Hold the worm of a camera lift in mesh, inside a dry, sealed hull. Datum: x aft, z above the floor, y from the middle.

- Seat: a lid face at z 58.5, in a recess x 30 to 90 and ±15.6 wide. M3 threads at x 48 and 72.5, y ±11.5, take 4.5 mm of screw. Stay above z 37.
- Worm axis: y 0, z 48.5. The worm is 14 mm across and centred at x 62. Its bearings, 6 × 17 × 6, start at x 43 and 76.5; a 0.5 mm shim follows the rear one.
- Worm wheel: 29.6 mm across, 10 wide, axis at x 62, z 68.
- End plates lie at x 37 and 83, with M2.5 screws at z 48.5, y ±11.5. Two motor screw heads on the front plate stand 1.6 mm inward, 13 mm apart, 3 mm across.
- An upright 4 mm probe stands at x 62, y -11.5.

Thrust reaches 556 N either way, with 202 N pushing the worm off the wheel. 60 a year.

Both bearings must lie on one line, so one 17 mm bore, cut from the rear in a single setting, holds them. The 14 mm worm passes through it. I mill the block from aluminium, 46 × 31 × 20 mm.

- The bore stops at x 43. Its shoulder, open to 11 mm, takes forward thrust over 132 mm²: about 4 MPa. Rearward thrust goes through the shim into the end plate.
- A height of 20 mm leaves 1.5 mm above and below the bore.
- The slot for the wheel is 11.4 mm wide, 0.7 mm clear on each side, and open at the top.
- Four M3 × 20 screws come from below, sunk 4.5 mm. The load enters where worm and wheel mesh, 4 mm below the seat and 14 mm behind the front screws: (556 × 4 + 202 × 14) / 24.5 / 2 = 103 N on the worst screw, a rear one under forward thrust.
- A 16.5 mm recess, 2 mm deep, clears the motor's screw heads.
- The probe stands in a 4.1 mm hole right through.

The part in FreeCAD (millimetres):

```python
"""Worm block."""

import FreeCAD as App
import Part
from FreeCAD import Vector

LEFT, RIGHT = SIDES = -1, 1
DOWN, FORE, AFT = Vector(0, 0, -1), Vector(-1, 0, 0), Vector(1, 0, 0)
PITCH = {1.6: 0.35, 2: 0.4, 2.5: 0.45, 3: 0.5, 5: 0.8, 10: 1, 16: 1.5}
CORE = {1.6: 1.25, 2: 1.6, 2.5: 2.05, 3: 2.5, 5: 4.2, 10: 9, 16: 14.5}
CLEAR = {1.6: 1.8, 2: 2.2, 2.5: 2.8, 3: 3.4}
CAP_HEAD = {1.6: 3, 2: 3.8, 2.5: 4.5, 3: 5.5}  # ISO 4762
RUN_OUT = 1.6  # pitches from screw tip to thread end, and from there to the drill's shoulder
LEAD_IN = 0.3  # chamfer at seats and shaft ends
SEAT_TIGHT = 0.01
B706 = (6, 17, 6)
LIFT_X = 62
LIFT_Z = 68
WORM_M = 1
WORM_TEETH = 27
WORM_PD = 12
WORM_WHEEL_W = 10
WORM_HUB_W = 17
LIFT_COLLAR = (13.8, 1)
MAGNET = (10, 13.5, 4)
PROBE = (4, 12)
MAGNET_Y = WORM_HUB_W / 2 + LIFT_COLLAR[1]
WORM_Z = LIFT_Z - (WORM_M * WORM_TEETH + WORM_PD) / 2
WORM_BEARINGS_X = (43, 76.5)
WORM_SHIM = (11, 17, 0.5)
BLOCK_X, BLOCK_HALF, BLOCK_Z, BLOCK_SCREWS_X, BLOCK_SCREWS_Y, BLOCK_SINK = (37, 83), 15.5, (38.5, 58.5), (48, 72.5), 11.5, 4.5
PLATE_SCREWS_Y = 11.5
LIFT_PCD = 13
BLOCK_RECESS = (LIFT_PCD + CAP_HEAD[1.6] + 0.5, 2)  # for the heads of the lift motor's screws


def on(way, x, y, z):
    """A place on a face, with its way pointing out of the face."""
    return Vector(x, y, z), way


def lifted(places, height):
    return [(p + way * height, way) for p, way in places]


BLOCK_HOLES = [on(DOWN, x, s * BLOCK_SCREWS_Y, BLOCK_Z[1]) for x in BLOCK_SCREWS_X for s in SIDES]
PLATE_HOLES = [on(way, x, s * PLATE_SCREWS_Y, WORM_Z) for way, x in zip((FORE, AFT), BLOCK_X) for s in SIDES]
PROBE_HOLE = on(DOWN, LIFT_X, LEFT * (MAGNET_Y + MAGNET[2] / 2), BLOCK_Z[1])


def plan(x0, x1, half, r, z, height):
    """A rounded rectangle about the middle line, extruded up from z."""
    box = Part.makeBox(x1 - x0, 2 * half, height, Vector(x0, -half, z))
    if not r:
        return box
    upright = [e for e in box.Edges if e.BoundBox.ZLength > height / 2]
    return box.makeFillet(r, upright)


def drilled(shape, places, d, depth):
    for p, way in places:
        shape = shape.cut(Part.makeCylinder(d / 2, depth, p, way * -1))
    return shape


def pointed(shape, places, d, depth):
    """A blind hole that ends in the drill's point."""
    shape = drilled(shape, places, d, depth)
    for p, way in lifted(places, -depth):
        shape = shape.cut(Part.makeCone(d / 2, 0, 0.3 * d, p, way * -1))
    return shape


def tapped(shape, places, m, grip):
    """A blind thread for a screw that enters by grip."""
    shape = drilled(shape, places, m, grip + RUN_OUT * PITCH[m])
    return pointed(shape, places, CORE[m], grip + 2 * RUN_OUT * PITCH[m])


def seat(shape, places, d, depth):
    """A bore with a lead-in."""
    shape = drilled(shape, places, d, depth)
    for p, way in places:
        shape = shape.cut(Part.makeCone(d / 2 + LEAD_IN, d / 2, LEAD_IN, p, way * -1))
    return shape


def make_worm_block():
    height = BLOCK_Z[1] - BLOCK_Z[0]
    block = plan(*BLOCK_X, BLOCK_HALF, 0, BLOCK_Z[0], height)
    block = seat(block, [on(AFT, BLOCK_X[1], 0, WORM_Z)], B706[1] - SEAT_TIGHT, BLOCK_X[1] - WORM_BEARINGS_X[0])
    block = drilled(block, [on(FORE, BLOCK_X[0], 0, WORM_Z)], WORM_SHIM[0], height)
    block = drilled(block, [on(FORE, BLOCK_X[0], 0, WORM_Z)], *BLOCK_RECESS)
    block = block.cut(plan(LIFT_X - 14.5, LIFT_X + 14.5, WORM_WHEEL_W / 2 + 0.7, 2.2, WORM_Z, height))
    block = drilled(block, lifted(BLOCK_HOLES, height), CLEAR[3], height)
    block = drilled(block, lifted(BLOCK_HOLES, height), 6, BLOCK_SINK)
    block = drilled(block, lifted([PROBE_HOLE], height), PROBE[0] + 0.1, height)
    block = tapped(block, PLATE_HOLES, 2.5, 4)
    return block.removeSplitter()


result = make_worm_block()
Part.show(result)
```
